Design the bottom board of a TV cabinet's case. The case is 1,554 mm long and 400 mm deep outside. Datum: the middle of the case's length and depth, on the board's underside, x along the length, y to the rear.

- Sides: 18 mm boards with ends cut at 45 degrees. Each brings four 6 mm angle dowels at mid-thickness, with 22 mm legs, at y = -176, -64, 48 and 160.
- Dividers: 18 mm thick, centred on x = ±229, reaching from y = -172 to 182. Each has three 8 mm dowels reaching 12 mm into your board, at y = -128, 0 and 128.
- Back: 6 mm thick, front face at y = 182, reaching 7.5 mm into your board.
- Front: a 5 mm strip is glued on later and completes the depth.
- Base: steel rails below, along y = ±165. M6 bolts rise 12.4 mm out of them at x = ±300 and ±690.

Each divider brings down up to 550 N. Heated rooms. The case is painted beige. We need 800 a year.

The dividers reach across both steel rails, so their 550 N goes almost straight down and the board hardly bends. An 18 mm MDF board is enough, and it stays flat and stable in a heated room. Under paint it needs no veneer.

A panel saw with a tilted blade cuts both ends at 45 degrees, to match the sides. The board is 395 mm deep, which leaves 5 mm for the front strip.

The router cuts the back's groove 6.5 mm wide and 8 mm deep, giving the panel 0.5 mm of play each way. It also bores the 8 mm divider holes 13 deep, 1 mm more than the dowels need, for glue.

From below come eight 8 mm holes, 14 deep, for screw-in M6 inserts, because MDF won't hold a machine thread. They leave 4 mm of board above. The angle dowels' 6 mm holes run in from the mitres, 23 mm deep at their centre, and are bored in a jig.

The model, in OpenSCAD:

```openscad
// Bottom.

$fn = 96;

LENGTH = 1600;
DEPTH = 400;
TUBE = 20;                                  // a steel leg stands past each end,
LEG_PLAY = 3;                               // with a gap for its lean
CASE_W = LENGTH - 2 * (TUBE + LEG_PLAY);
BOARD = 18;
FRONT = -DEPTH / 2;
BAY = 440;                                  // the open bay
DIVIDER_X = (BAY + BOARD) / 2;
LIP = 5;                                    // solid oak on every front edge
BACK_T = 6;
BACK_Y = 182;
GROOVE_W = BACK_T + 0.5;
GROOVE_DEEP = 8;
DOWEL_D = 8;
DOWEL_IN_FACE = 12;
DOWEL_ROOM = 1;
FACE_HOLE = DOWEL_IN_FACE + DOWEL_ROOM;
DIVIDER_DOWELS_Y = [-128, 0, 128];
MITRE_DOWEL_D = 6;                          // angle dowels,
MITRE_LEG = 22;                             // a leg in the middle of each board
MITRE_DOWELS_Y = [-176, -64, 48, 160];
MITRE_HOLE = BOARD / 2 + MITRE_LEG + DOWEL_ROOM;    // from the mitre's tip
LEG_Y = 165;
CASE_BOLTS_X = [-690, -300, 300, 690];
INSERT_HOLE_D = 8;
INSERT_HOLE_DEEP = 14;
BOTH = [-1, 1];
DIVIDER_DOWELS = [for (s = BOTH, y = DIVIDER_DOWELS_Y) [s * DIVIDER_X, y]];
INSERTS = [for (s = BOTH, x = CASE_BOLTS_X) [x, s * LEG_Y]];
eps = 0.01;

// Flat-bottomed holes, down from z = 0.
module bore(points, d, deep) {
    for (p = points)
        translate([p.x, p.y, -deep])
            cylinder(d = d, h = deep + eps);
}

module mitred_board(length) {
    difference() {
        translate([0, FRONT + DEPTH, 0])
            rotate([90, 0, 0])
                linear_extrude(DEPTH - LIP)
                    polygon([
                        [-length / 2, 0],
                        [length / 2, 0],
                        [length / 2 - BOARD, BOARD],
                        [-length / 2 + BOARD, BOARD],
                    ]);

        // groove
        translate([-length / 2, BACK_Y, BOARD - GROOVE_DEEP])
            cube([length, GROOVE_W, GROOVE_DEEP + eps]);

        // dowels
        for (s = BOTH, y = MITRE_DOWELS_Y)
            translate([s * (length / 2 - MITRE_HOLE), y, BOARD / 2])
                rotate([0, s * 90, 0])
                    cylinder(d = MITRE_DOWEL_D, h = MITRE_HOLE);
    }
}

difference() {
    mitred_board(CASE_W);

    // face
    translate([0, 0, BOARD])
        bore(DIVIDER_DOWELS, DOWEL_D, FACE_HOLE);

    // underside
    rotate([180, 0, 0])
        bore(INSERTS, INSERT_HOLE_D, INSERT_HOLE_DEEP);
}
```
